This is the visible upper body of a radio-controlled stunt car that also drives on its roof. x runs rearward from midway between the axles, heights from the floor.

- It sits on a chassis rim at height 50. The rim is 114 mm wide from x = -91 to 96, and narrows to 48 mm at x = -115 and 72 mm at x = 104, all measured to its corners before they are rounded to a radius of 18 mm. A tongue 1.6 mm high stands inside the rim, 1.1 mm in from its edge.
- Four axle bosses, 12.8 mm across, pass through the sides at x = ±68, height 58. The chassis supports them from below on tongues 24 mm wide, which stand in the plane of the shell's sides up to height 58; the shell must back them from above.
- 2.9 mm tapping screws, 9.5 mm long, come up through the 2 mm tops of chassis towers that end at (-84, ±30, 67) and (93.6, ±41, 76).
- Motors reach height 90.4 at x = 77 and need an outlet for heat.
- The tyres reach height 116; inverted, 5 mm must stay clear.
- It needs a car's cabin, with openings for a windscreen and side windows. Dark glazing is screwed up under the roof at x = 8 and 23.
- White; 100,000 a year.

White ABS takes knocks and gives a good visible surface, and at this volume one moulding can carry all the styling. Walls are 2 mm.

Everything opens along the vertical pull. The sides have 2° of draft, and the windows and four louvres behind the roof are formed where cavity steel shuts on the core, so no slides are needed. The louvres let out the motors' heat.

The roof panel tops out at about 107.6 mm, which leaves some 8 mm when inverted. At the rim a rebate takes the chassis tongue. Round notches of 13.2 mm close over the axle bosses with about 0.2 mm of play, so a hard knock passes into the shell.

Four bosses hang from the deck down to the towers. Each has a pilot hole about 10 mm deep for the 7.5 mm of screw that enters it. Two smaller bosses under the roof take the glazing's screws. The headlamps, bonnet vents and door handles are shallow recesses that draw with the mould.

CAD program (CadQuery, mm):

```python
"""Body shell."""

import math
import cadquery as cq

WHEELBASE = 136
AXLE_Z = 58  # also the tyre's radius over its lugs
REAR_X, FRONT_X = WHEELBASE / 2, -WHEELBASE / 2
WALL = 2
DRAFT = 0.6  # on the bosses, and on the pilot holes of those under the deck
BIG_PILOT = 2.3
BIG_BOSS = 5.8
SMALL_SCREW = (2.2, 6.5, 4.2, 1.8)
SMALL_PILOT = 1.7
SMALL_BOSS = 4.6
BEARING_BOSS = 13
SEAM_Z, LAP_H, LAP_PLAY, SIDE_DRAFT = 50, 1.6, 0.1, 2
BODY_HALF = 57
PLAN = [(-115, 24), (-91, BODY_HALF), (96, BODY_HALF), (104, 36)]  # right half, at the seam
PLAN_R, SHOULDER_FILLET = 18, 10
FENDER_Y, FENDER_FALL = 44, 3
DECK = [(-121, 58, 57), (-102, 70.5, 72.5), (-82, 79.5, 84), (-62, 86, 90.5), (-40, 89.5, 92), (-15, 91, 92.5),
        (10, 92, 93.5), (35, 94.5, 97), (58, 96, 100), (78, 94.5, 98.5), (95, 86, 89), (110, 70, 70)]  # x, height in the middle, height of the fender
CABIN_BASE = 80
CABIN = [(-66, 33, 83.5), (-46, 42, 93.5), (-24, 48, 100.5), (0, 50, 105), (24, 50, 106.5), (48, 47, 105), (70, 42, 99.5), (88, 33, 89)]  # x, half width, top
CABIN_SECTION = [(1, 0), (0.92, 0.36), (0.76, 0.67), (0.55, 0.86), (0.28, 0.97)]  # shares of half width and height
ROOF_PANEL, ROOF_RISE, ROOF_RAMP = [(1.5, 19), (52, 15)], 1.1, (6.5, 8)  # the ramp at its front: where it ends, and its slope
WINDSCREEN = [(-45, 15), (-37, 28), (-22, 27), (-0.5, 22)]
SIDE_WINDOW = [(-27, 35.5), (-26, 38), (-12, 40.5), (4, 42), (20, 41.5), (28, 39), (24, 33), (15, 30.5), (3, 31), (-12, 33)]
HANDLE_X, HANDLE_L, HANDLE_Y, HANDLE_Z = 6, 11.5, 50, 88.5
HEADLAMP, LAMP_DEPTH = [(-105, 19), (-96, 36), (-87, 40), (-96, 22)], 0.9
BONNET_VENT = [(-84, 6), (-70, 8), (-66, 20), (-76, 17)]
LOUVRES, LOUVRE_PITCH, LOUVRE_X, LOUVRE_W, LOUVRE_HALF = 4, 5, 55, 2.6, 16  # they let the motors' heat out behind the roof
FLUTE_X, FLUTE_W, FLUTE_Z = -41, 5, 72
SADDLE_W, SADDLE_PLAY = 24, 0.1  # in a knock the bearing bosses lean on chassis and shell
TOWERS = [(-84, 30, 67), (93.6, 41, 76)]  # x, y and top of the screw towers
TOWER_PILOT_L = 10.5
GLAZING_T = 1.4
GLAZING_Z = 87.7
ROOF_BOSSES, ROOF_BOSS_Z = (8, 23), 97.5


def lean(height, draft=DRAFT):
    return abs(height) * math.tan(math.radians(draft))


def both(half):
    """A closed outline from its half on +y, which runs toward +x."""
    return [(x, -y) for x, y in half] + half[::-1]


def outline(points, radius=0):
    turning = sum(a[0] * b[1] - a[1] * b[0] for a, b in zip(points, points[1:] + points[:1]))
    ring = points if turning > 0 else points[::-1]
    wire = cq.Wire.makePolygon([cq.Vector(x, y, 0) for x, y in ring], close=True)
    return wire.fillet2D(radius, wire.Vertices()) if radius else wire


def oblong(x0, x1, y0, y1, radius=0):
    return outline([(x0, y0), (x1, y0), (x1, y1), (x0, y1)], radius)


def drafted(wire, z0, z1, draft=DRAFT):
    """Extrudes the outline from z0 up or down to z1, drawn in by the draft."""
    solid = cq.Workplane("XY").add(wire).toPending().extrude(abs(z1 - z0), taper=draft)
    return (solid if z1 > z0 else solid.mirror("XY")).translate((0, 0, z0))


def post(at, diameter, root, tip, draft=DRAFT):
    """A boss, or a cored hole, along z: it has the diameter at its tip and is wider at its root."""
    height, start, direction = abs(tip - root), cq.Vector(*at, root), cq.Vector(0, 0, tip - root)
    if draft:
        solid = cq.Solid.makeCone(diameter / 2 + lean(height, draft), diameter / 2, height, start, direction)
    else:
        solid = cq.Solid.makeCylinder(diameter / 2, height, start, direction)
    return cq.Workplane(obj=solid)


def plan(inset=0):
    """The body's outline at the seam, set in."""
    wire = outline(both(PLAN), PLAN_R)
    return wire.offset2D(-inset)[0] if inset else wire


def steep(rows, column):
    """For each row, by how much a wall on that slope is higher than it is thick."""
    pairs = [(rows[max(k - 1, 0)], rows[min(k + 1, len(rows) - 1)]) for k in range(len(rows))]
    return [math.hypot(1, (b[column] - a[column]) / (b[0] - a[0])) for a, b in pairs]


def arch(x, half, base):
    """A section at x: a curve through (y, z), mirrored about the middle, over a flat base."""
    points = [cq.Vector(x, -y, z) for y, z in half] + [cq.Vector(x, y, z) for y, z in half[-2::-1]]
    first, last = points[0], points[-1]
    corners = [last, cq.Vector(x, last.y, base), cq.Vector(x, first.y, base), first]
    curve = cq.Edge.makeSpline(points, parameters=[float(k) for k in range(len(points))])
    return cq.Wire.assembleEdges([curve] + [cq.Edge.makeLine(a, b) for a, b in zip(corners, corners[1:])])


def deck(inset=0):
    """All that lies under bonnet, fenders and tail."""
    sections = []
    for (x, middle, fender), slope in zip(DECK, steep(DECK, 2)):
        half = [(1.5 * FENDER_Y, fender - FENDER_FALL), (FENDER_Y, fender), (FENDER_Y / 2, (3 * middle + fender) / 4), (0, middle)]
        sections.append(arch(x, [(y, z - inset * slope) for y, z in half], 0))
    return cq.Workplane(obj=cq.Solid.makeLoft(sections))


def hull(inset=0):
    """The shell without its cabin. It runs on below the seam."""
    below = 20
    return (
        drafted(plan(inset - lean(below, SIDE_DRAFT)), SEAM_Z - below, 2 * AXLE_Z, SIDE_DRAFT)
        .intersect(deck(inset), clean=True)
        .faces("%BSPLINE").edges()
        .fillet(SHOULDER_FILLET - inset)
    )


def cabin(inset=0):
    sections = []
    for (x, half, top), slope in zip(CABIN, steep(CABIN, 2)):
        wide, high = half - 1.2 * inset, top - CABIN_BASE - inset * slope
        sections.append(arch(x, [(wide * u, CABIN_BASE + high * v) for u, v in CABIN_SECTION + [(0, 1)]], CABIN_BASE - 1))
    return cq.Workplane(obj=cq.Solid.makeLoft(sections))


def mirrored(points):
    return [points, [(x, -y) for x, y in points]]


def shell_outside():
    """The shell as a solid, with its roof panel and recesses."""
    panel_top = cabin(-ROOF_RISE)
    ramp_x, ramp_z = ROOF_RAMP[0], CABIN[4][2]
    panel = (
        drafted(outline(both(ROOF_PANEL), 4), CABIN_BASE + 15, 2 * AXLE_Z, 3)
        .intersect(panel_top)
        .intersect(panel_top.rotate((ramp_x, 0, ramp_z), (ramp_x, -1, ramp_z), ROOF_RAMP[1]))
    )
    lamps = cq.Workplane("XY")
    for points in mirrored(HEADLAMP) + mirrored(BONNET_VENT):
        lamps = lamps.union(drafted(outline(points, 1.5), CABIN_BASE + 10, SEAM_Z + 10, 1))
    lamps = lamps.cut(deck(LAMP_DEPTH))
    solid = hull().union(cabin()).union(panel).cut(lamps)
    for side in (1, -1):
        handle = oblong(HANDLE_X - HANDLE_L / 2 - 1, HANDLE_X + HANDLE_L / 2 + 1, side * (HANDLE_Y - 1), side * (BODY_HALF + 6), 2.5)
        solid = solid.cut(drafted(handle, HANDLE_Z + 7, HANDLE_Z, 10))
        wall = BODY_HALF - lean(FLUTE_Z - SEAM_Z, SIDE_DRAFT)
        flute = [(FLUTE_X, side * (wall - 1.7)), (FLUTE_X + 3 * FLUTE_W, side * (wall + 1)), (FLUTE_X - 1.5, side * (wall + 1))]
        solid = solid.cut(drafted(outline(flute), FLUTE_Z + 22, FLUTE_Z, SIDE_DRAFT))  # crease behind the front fender
    return solid


def shell_room():
    """The room under the shell, less the dents behind the door handles."""
    solid = hull(WALL).union(cabin(WALL))
    for side in (1, -1):
        dent = oblong(HANDLE_X - HANDLE_L / 2 - 2, HANDLE_X + HANDLE_L / 2 + 2, side * (HANDLE_Y - WALL), side * BODY_HALF, 2)
        solid = solid.cut(drafted(dent, HANDLE_Z + 7, HANDLE_Z - WALL, 6))
    return solid


def windows():
    """The shell's openings: windows and louvres."""
    solid = cq.Workplane("XY")
    for wire in [outline(both(WINDSCREEN), 3)] + [outline(points, 1.2) for points in mirrored(SIDE_WINDOW)]:
        solid = solid.union(drafted(wire, CABIN_BASE + 26, GLAZING_Z - 2, 1))
    for k in range(LOUVRES):
        x, half = LOUVRE_X + k * LOUVRE_PITCH, LOUVRE_HALF - 1.5 * k
        solid = solid.union(drafted(oblong(x, x + LOUVRE_W, -half, half, 1), CABIN_BASE + 26, CABIN_BASE + 12, 1))
    return solid


def shell_bosses():
    """Screw bosses under the deck and the roof."""
    roof = cq.Workplane("XY")
    for x in ROOF_BOSSES:
        roof = roof.union(post((x, 0), SMALL_BOSS, 2 * AXLE_Z, ROOF_BOSS_Z))
        roof = roof.cut(post((x, 0), SMALL_PILOT, ROOF_BOSS_Z, ROOF_BOSS_Z + SMALL_SCREW[1] - GLAZING_T + 0.6, 0))
    roof = roof.intersect(cabin(WALL / 2))
    towers = cq.Workplane("XY")
    for x, y, z in TOWERS:
        for side in (1, -1):
            towers = towers.union(post((x, side * y), BIG_BOSS, 2 * AXLE_Z, z))
            towers = towers.cut(post((x, side * y), BIG_PILOT - 0.2, z, z + TOWER_PILOT_L))
    return towers.intersect(hull(WALL / 2)).union(roof)


def shell_reliefs():
    """What the seam takes out of the shell's rim: the rebate of the lap and the notches over the axles."""
    solid = drafted(plan(WALL / 2 - LAP_PLAY), SEAM_Z - 1, SEAM_Z + LAP_H + LAP_PLAY, SIDE_DRAFT)
    half = SADDLE_W / 2 + LAP_PLAY
    # side view of the chassis's tongue under an axle, which fills the shell's notch
    saddle = [(-half - 0.5, SEAM_Z - 1), (half + 0.5, SEAM_Z - 1), (half, AXLE_Z + LAP_PLAY), (-half, AXLE_Z + LAP_PLAY)]
    for x in (FRONT_X, REAR_X):
        for side in (1, -1):
            side_view = cq.Workplane("XZ", origin=(x, side * (BODY_HALF - 4), 0))
            notch = side_view.moveTo(0, AXLE_Z).circle(BEARING_BOSS / 2 + SADDLE_PLAY).extrude(-side * 6)
            side_view = cq.Workplane("XZ", origin=(x, side * (BODY_HALF - 4), 0))
            tongue = side_view.polyline(saddle).close().extrude(-side * 6)
            solid = solid.union(notch).union(tongue)
    return solid


below_seam = cq.Workplane("XY", origin=(0, 0, SEAM_Z)).rect(3 * WHEELBASE, 2 * WHEELBASE).extrude(-SEAM_Z)

result = (
    shell_outside()
    .cut(below_seam)
    .cut(shell_room())
    .cut(windows())
    .cut(shell_reliefs())
    .union(shell_bosses())
)
```
